Close the rear end of a plastic tube, 18.5 mm outside and 16.15 mm inside at its mouth, that shields the turning magnet of an actuator's switch unit. A post 4.4 mm wide stands flush with the tube's end on one side, with a 1.6 mm pilot for a 2 mm tapping screw 6.2 mm from the axis, and sliding nut blocks inside the bore stand 0.7 mm short of the end when centred in their slot. The slot is 2.4 mm wide, and 2.6 mm where draft opens it most, round a 2 mm screw, so a block can be clamped as near as 0.4 mm to the end. The cover keeps out dust and fingers, carries no load, and comes off whenever a switch holder is fitted; 3,000 are needed each year.

The part is a plain disc in moulded ABS, 18.5 mm across to match the tube and 2 mm thick, stiff enough for one screw to hold.

A single off-centre screw would let the disc swing round, so a rim enters the bore and centres it. The rim is 15.85 mm outside, 0.3 mm smaller than the mouth, and 0.3 mm high, which leaves 0.4 mm to a nut block centred in its slot and 0.1 mm to one clamped at the slot's rear side. A rim 0.5 mm high would run 0.1 mm into such a block, and the cover would not seat. It is open over 4.8 mm where the post stands. The gap fits the post with 0.2 mm a side, so the cover goes on in one position only and cannot turn.

The screw hole is 2.2 mm, clear of the 2 mm thread. The outer edge is rounded by 0.4 mm, and the seating edge has a 0.15 mm chamfer. The mould parts at that seating edge.

The model, in build123d:

```python
"""End cover. Bears on z = 0; its locating rim is open at the housing's post."""

from build123d import *

MOULD_PLAY = 0.15  # on the diameter of a moulded slip fit
CLEAR_M2 = 2.2
TUBE_D = 18.5
TUBE_BORE = 16
POST_D = 4.4
POST_R = 6.2
COVER_T, COVER_SPIGOT_H = 2, 0.3  # its locating rim, which clears a nut block clamped 0.4 from the tube's end

with BuildPart() as cover:
    Cylinder(TUBE_D / 2, COVER_T, align=(Align.CENTER, Align.CENTER, Align.MAX))
    fillet(cover.edges().sort_by(Axis.Z)[0], 0.4)
    chamfer(cover.edges().sort_by(Axis.Z)[-1], 0.15)
    with BuildSketch():
        Circle((TUBE_BORE - MOULD_PLAY) / 2)
        Circle(TUBE_BORE / 2 - 1.2, mode=Mode.SUBTRACT)
        Rectangle(TUBE_D, POST_D + 0.4, align=(Align.MIN, Align.CENTER), mode=Mode.SUBTRACT)
    extrude(amount=COVER_SPIGOT_H)
    with Locations((POST_R, 0)):
        Hole(CLEAR_M2 / 2)

result = cover.part
```
